The nose of a two-wheeled robot slides on the floor. Design the sliding foot. Heights are from the floor, distances ahead of the axle, all on the centre line.
- It hangs under a sensor board whose underside is 7.4 mm high, and touches the floor about 74 mm ahead.
- One M2 screw comes down through that board at 62.5 mm and ends 3.3 mm above the floor.
- The chassis board's front edge stands at 59 mm, between 4.3 and 5.9 mm high, and may be leaned on.
- Floor sensors begin at 83.3 mm, with their faces 1.4 mm high. Nothing may cover them.
- Load: 1 N in braking. The floor is painted panels with steps of up to 0.5 mm, met from any direction as the robot turns.
- Yearly need: one.

Steps can come from any side, so the sole is round: a flat cone of 17.5 mm diameter rising at 5°, with a tip of 20 mm radius. The cone climbs to 0.6 mm before its rounded edge begins, so a 0.5 mm step always meets the gentle slope. Its front ends 0.6 mm short of the sensors.

With a single screw the foot could swing round. A heel 10 mm wide therefore reaches back to 0.2 mm from the chassis board's edge. It stops the turning, and it takes the rearward knock when the sole meets a step.

A stem 4 mm wide joins sole and heel. The heel is 4.4 mm thick, so its underside stays 3 mm above the floor. From below, a hexagonal pocket of 3.95 mm grips the M2 nut and leaves 1.6 mm of material under the board. PA12 slides well, and printing makes the undercut shape in one piece.

CAD program (build123d, mm):

```python
"""Skid. Hangs on the M2 screw through the sensor board; its origin is the point that touches the floor, and ahead is -y."""

from math import cos, radians, sin, tan
from build123d import *

TYRE_D = 45
AXLE_Z = TYRE_D / 2
MOTOR_H = 10
SEAT_Z = AXLE_Z - MOTOR_H / 2
BITE = 0.05
BOARD_T = 1.6
M2_HOLE = 2.2
SPACER_L = 10
ENCODER_Z = SEAT_Z - BOARD_T
DECK_Z = ENCODER_Z - SPACER_L
SHIM_T = 1.5
NOSE_Z = DECK_Z + SHIM_T
NOSE_REAR = -59
FRONT_RANGER_Y = -71
SIDE_RANGER_X = 22
SIDE_RANGER_Y = -66
SIDE_ANGLE = 70
RANGERS = [Location((0, FRONT_RANGER_Y, 0)),
           Location((SIDE_RANGER_X, SIDE_RANGER_Y, 0), SIDE_ANGLE),
           Location((-SIDE_RANGER_X, SIDE_RANGER_Y, 0), -SIDE_ANGLE)]
FOOT_SCREW_Y = 8.5
FOOT_SPOTS = [tuple((place * Pos(0, FOOT_SCREW_Y)).position)[:2] for place in RANGERS]
SKID_Y, SKID_D, SKID_ANGLE, SKID_TIP_R, SOLE_H, SOLE_EDGE_R = -74, 17.5, 5, 20, 2.2, 1  # a flat cone that rides up joints of 0.6
STEM_W, HEEL_W, HEEL_L, HEEL_H, HEEL_PLAY, SKID_FLANGE = 4, 10, 7, 4.4, 0.2, 1.6  # the heel ends 0.2 short of the chassis board's edge

slope, screw_y, heel_y = radians(SKID_ANGLE), FOOT_SPOTS[0][1] - SKID_Y, NOSE_REAR - HEEL_PLAY - SKID_Y
blend = (SKID_TIP_R * sin(slope), SKID_TIP_R * (1 - cos(slope)))
edge = (SKID_D / 2, blend[1] + (SKID_D / 2 - blend[0]) * tan(slope))
with BuildPart() as skid:
    with BuildSketch(Plane.XZ) as section:
        with BuildLine():
            RadiusArc((0, 0), blend, -SKID_TIP_R)
            Polyline(blend, edge, (SKID_D / 2, SOLE_H), (0, SOLE_H), (0, 0))
        make_face()
        fillet(section.vertices().sort_by_distance((*edge, 0))[0], SOLE_EDGE_R)
    revolve(axis=Axis.Z)
    with BuildSketch(Plane.XY.offset(NOSE_Z)):
        SlotCenterToCenter(SKID_D / 2, STEM_W, rotation=90)
    extrude(amount=SOLE_H - NOSE_Z)
    with BuildSketch(Plane.XY.offset(NOSE_Z)):
        Rectangle(STEM_W, heel_y, align=(Align.CENTER, Align.MIN))
        with Locations((0, heel_y)):
            RectangleRounded(HEEL_W, HEEL_L, 1, align=(Align.CENTER, Align.MAX))
    extrude(amount=-HEEL_H)
    with Locations((0, screw_y)):
        Hole(M2_HOLE / 2)
    with BuildSketch(Plane.XY.offset(NOSE_Z - SKID_FLANGE)):  # pocket for the M2 nut
        with Locations((0, screw_y)):
            RegularPolygon((4 - BITE) / 2, 6, major_radius=False)
    extrude(amount=SKID_FLANGE - HEEL_H, mode=Mode.SUBTRACT)

result = skid.part
```
